Design a closed loop handle for the lever of a heat press. One hand pulls it forward and down hundreds of times a day, with up to 150 N, and all four fingers should have a place.

It slides onto a flat steel tang, 12 × 6 mm, that can reach 71 mm into it. A 4 × 18 mm spring pin crosses the tang 22 mm from the grip's mouth, through the tang's 6 mm thickness. The tang's direction is the grip's long axis, and the middle of the hand should be about 117 mm from the mouth.

At the end of the stroke the grip passes between two heater handles that stand 270 mm apart. The surroundings are warm, and the hand may be sweaty. 4,000 a year.

Glass-filled nylon, injection moulded: stiff, warm to the touch, and the loop comes out in one shot.

The loop is 107 mm wide and 122 mm long, with four scallops at 22 mm pitch under the top bar. It is 17 mm thick, with a 2 mm radius round the rear edges, where the fingers bear.

The socket runs through the 19 mm stem, so the steel reaches almost to the window. From the tang's end to the hand is 46 mm, and the plastic there carries 150 × 46 = 7 Nm. Held only at the mouth it would carry 17.6 Nm.

A tapered round bore with two grooves guides the tang. The bore's taper helps the mould's slide draw out, but grooves that ran parallel for 71 mm would drag on it. So they have 0.25° of draft on each face, which opens them by 0.3 mm a side at the mouth. At the tang's end they keep their 0.2 mm a side, and there and at the pin the tang takes the pull. Outside the grooves' corners the mouth still has 1.3 mm of plastic. The 18 mm pin ends inside the stem's surface.

The front is cored to walls of about 2.8 mm, with ribs across the arms, so that thick places do not sink. The pin's hole is drilled afterwards.

The pull is forward, so the fingers bear on the loop's rear. The cored face would give them, at each scallop, only two rims about 2.5 mm wide with a 4 mm slot between them. With up to 150 N, hundreds of times a day, that would hurt. So the grip goes onto the tang with its smooth face to the rear. The socket and the pin's hole are symmetrical and would take it either way round, so the assembly drawing must show which. The cored face is toward the operator, where the hand only pushes the lever lightly back up; its pockets will gather dust.

CAD program (CadQuery, mm):

```python
"""Grip."""

import cadquery as cq

LEVER_T = 6
TANG_W = 12
TANG_IN = 71
TANG_PIN = 22
GRIP_PIN_D = 4
GRIP_W, GRIP_L, GRIP_T, GRIP_BAR, GRIP_SIDE, GRIP_NECK, STEM_D, FINGER = 107, 122, 17, 9, 45, 60, 19, 22
GRIP_CROTCH, GRIP_BORE, GRIP_NOTCH, GRIP_NOTCH_R = 74.5, 11.5, 2, 5
GRIP_WALL, GRIP_RIB, GRIP_RIBS = 2.8, 2, (22, 35)
GROOVE_DRAFT, GROOVE_OPEN = 0.25, 0.31  # degrees on each face, and what that opens the grooves by, a side, at the mouth


def mirrored(half):
    """A whole outline from its +x half."""
    return half + [(-x, y) for x, y in half[::-1] if x]


def turned(profile):
    """A round body along y from (radius, y) corners."""
    return cq.Workplane("XY").polyline(profile).close().revolve(360, (0, 0, 0), (0, 1, 0))


def drafted(outline, height, taper):
    """An outline in z = 0 drawn up to the height with draft."""
    return cq.Workplane("XY").add(outline).toPending().extrude(height, taper=taper)


def grip_socket():
    """Room for the lever's tang, which reaches into the loop: a bore right through the stem, with two grooves."""
    bore_l = GRIP_CROTCH + 0.5
    bore = turned([(0, 0), (GRIP_BORE / 2, 0), (GRIP_BORE / 2 - 0.75, bore_l), (0, bore_l)])
    # the grooves narrow from the mouth to the tang's end, so that the mould's slide draws out
    grooves = (
        cq.Workplane("XY")
        .rect(LEVER_T + 0.4 + 2 * GROOVE_OPEN, TANG_W + 0.45 + 2 * GROOVE_OPEN)
        .extrude(TANG_IN, taper=GROOVE_DRAFT)
        .rotate((0, 0, 0), (1, 0, 0), -90)
    )
    return grooves.union(bore)


def grip_moulding():
    """The loop lies in z = 0 with its stem along y; the front, -z, is cored out, and the smooth +z face is fitted to the rear."""
    x, corner, bar = GRIP_W / 2, GRIP_L - GRIP_SIDE, GRIP_BAR
    outside = cq.Wire.makePolygon(
        [cq.Vector(*p) for p in mirrored([(0, GRIP_NECK), (x, corner), (x, GRIP_L)])], close=True
    )
    outside = outside.fillet2D(6, outside.Vertices())

    # four finger scallops under the top bar
    scallops = [(FINGER / 2 * k, GRIP_L - bar + (1.5 if k % 2 else -5.5)) for k in range(4, -1, -1)]
    window = cq.Wire.makePolygon(
        [cq.Vector(*p) for p in mirrored([(STEM_D / 2, GRIP_CROTCH), (2 * FINGER, corner + 7), *scallops])],
        close=True,
    )
    window = window.fillet2D(
        9, [v for v in window.Vertices() if v.Y > corner + 10 and abs(v.X) < 2 * FINGER - 0.1]
    )
    window = window.fillet2D(
        1.5, [v for v in window.Vertices() if v.Y < corner or abs(v.X) > 2 * FINGER - 0.1]
    )

    deep = GRIP_T - GRIP_WALL
    inside = outside.offset2D(0.2 - GRIP_WALL, "arc")[0]
    around = window.offset2D(GRIP_WALL - 0.2, "arc")[0]

    # the wall round the tang, and ribs across the two arms
    ribs = (
        cq.Workplane("XY", origin=(0, (corner + 10) / 2, -GRIP_T / 2))
        .rect(GRIP_BORE + 2 * GRIP_WALL - 1, corner + 10)
        .pushPoints([(s * rib, 0) for s in (-1, 1) for rib in GRIP_RIBS])
        .rect(GRIP_RIB - 0.4, corner + 10)
        .extrude(deep, taper=-1)
    )
    core = (
        drafted(inside, deep, 1)
        .cut(drafted(around, deep, -1))
        .translate((0, 0, -GRIP_T / 2))
        .cut(ribs)
    )

    stem = turned([
        (0, 0),
        (STEM_D / 2 - 0.8, 0),
        (STEM_D / 2, 12),
        (STEM_D / 2, GRIP_NECK - 4),
        (GRIP_T / 2 - 1, GRIP_NECK + 8),
        (0, GRIP_NECK + 8.5),
    ])

    # a notch in the crotch, where the bore comes out
    notch = (
        cq.Workplane("XY", origin=(0, GRIP_CROTCH + GRIP_NOTCH_R - GRIP_NOTCH, 0))
        .circle(GRIP_NOTCH_R)
        .extrude(GRIP_T, taper=-1)
        .mirror("XY", union=True)
    )

    return (
        drafted(outside, GRIP_T / 2, 1)
        .cut(drafted(window, GRIP_T / 2, -1))
        .mirror("XY", union=True)
        .faces(">Z").edges().fillet(2)
        .faces("<Z").edges().fillet(1)
        .union(stem)
        .cut(notch)
        .cut(core)
        .cut(grip_socket())
    )


pin_hole = cq.Workplane("YZ").center(TANG_PIN, 0).circle(GRIP_PIN_D / 2).extrude(STEM_D, both=True)

result = grip_moulding().cut(pin_hole)
```
